Inside each side beam of a crop drone, over the front leg, something must let the leg's bracket be bolted on tightly without crushing the beam, a box of 30 × 60 mm with 2 mm walls. Measured from the middle of the beam's section above the leg, two upright M5 screws pass 13 mm to either side along the beam, and four M4 screws enter through the outer wall, which is 60 mm high, 14 mm to either side along the beam and 16 mm above and below, reaching 5 mm past the wall; the bracket is 40 mm long. A hard landing brings 434 N up the leg, 130 mm outboard of the beam, and 600 pieces are needed a year.

The screws need solid metal behind thin walls, and the leg's 434 N × 0.13 m = 56 N·m tries to twist the bracket off. I fill the beam with a block of 6061-T6, milled from bar.

It is 25.6 × 55.6 mm in section, 0.4 mm under the beam's inside each way, so it slides in from the end. Its 40 mm length backs the whole bracket. The upright corners have 3 mm radii.

Two 5.5 mm holes let the M5 screws through. The four M4 threads are 6 mm deep, enough for the 5 mm of screw. Their core holes end about 2 mm short of the M5 holes, so the two sets don't meet. A 15 mm hole through the middle takes out weight where no screw passes. The block is hidden in the beam, so it is only tumbled.

CAD program (CadQuery, mm):

```python
"""Beam insert. Fills the beam over a front leg; x points to the beam's outer wall, y along the beam"""

import cadquery as cq

BEAM_W, BEAM_H, BEAM_WALL = 30, 60, 2
TONGUE_PLAY = 0.4
TONGUE_BOLTS = (59, 85)
LEG_BRACKET_W = 40
BOTH = (1, -1)


def corners(pitch):
    return [(i * pitch[0] / 2, j * pitch[1] / 2) for i in BOTH for j in BOTH]


PITCH = {3: 0.5, 4: 0.7, 5: 0.8, 6: 1, 8: 1.25}


def tapped(body, face, points, d, depth):
    """Blind threads, with their core holes three pitches deeper."""
    body = body.copyWorkplane(face).pushPoints(points).hole(d, depth)
    return body.copyWorkplane(face).pushPoints(points).hole(d - PITCH[d], depth + 3 * PITCH[d])


LEG_BOLT_PITCH = TONGUE_BOLTS[1] - TONGUE_BOLTS[0]
LEG_LIP_SCREWS = corners((28, 32))
TONGUE_W, TONGUE_H = (size - 2 * BEAM_WALL - TONGUE_PLAY for size in (BEAM_W, BEAM_H))
LIGHTENER_D = 15

part = (
    cq.Workplane("XY")
    .box(TONGUE_W, LEG_BRACKET_W, TONGUE_H)
    .edges("|Z")
    .fillet(3)
    .faces(">Z")
    .workplane(origin=(0, 0, 0))
    .hole(LIGHTENER_D)
    .faces(">Z")
    .workplane(origin=(0, 0, 0))
    .pushPoints([(0, j * LEG_BOLT_PITCH / 2) for j in BOTH])
    .hole(5.5)
)

# The threads for a leg bracket's plate
outer_face = cq.Workplane("YZ", origin=(TONGUE_W / 2, 0, 0))
result = tapped(part, outer_face, LEG_LIP_SCREWS, 4, 6)
```
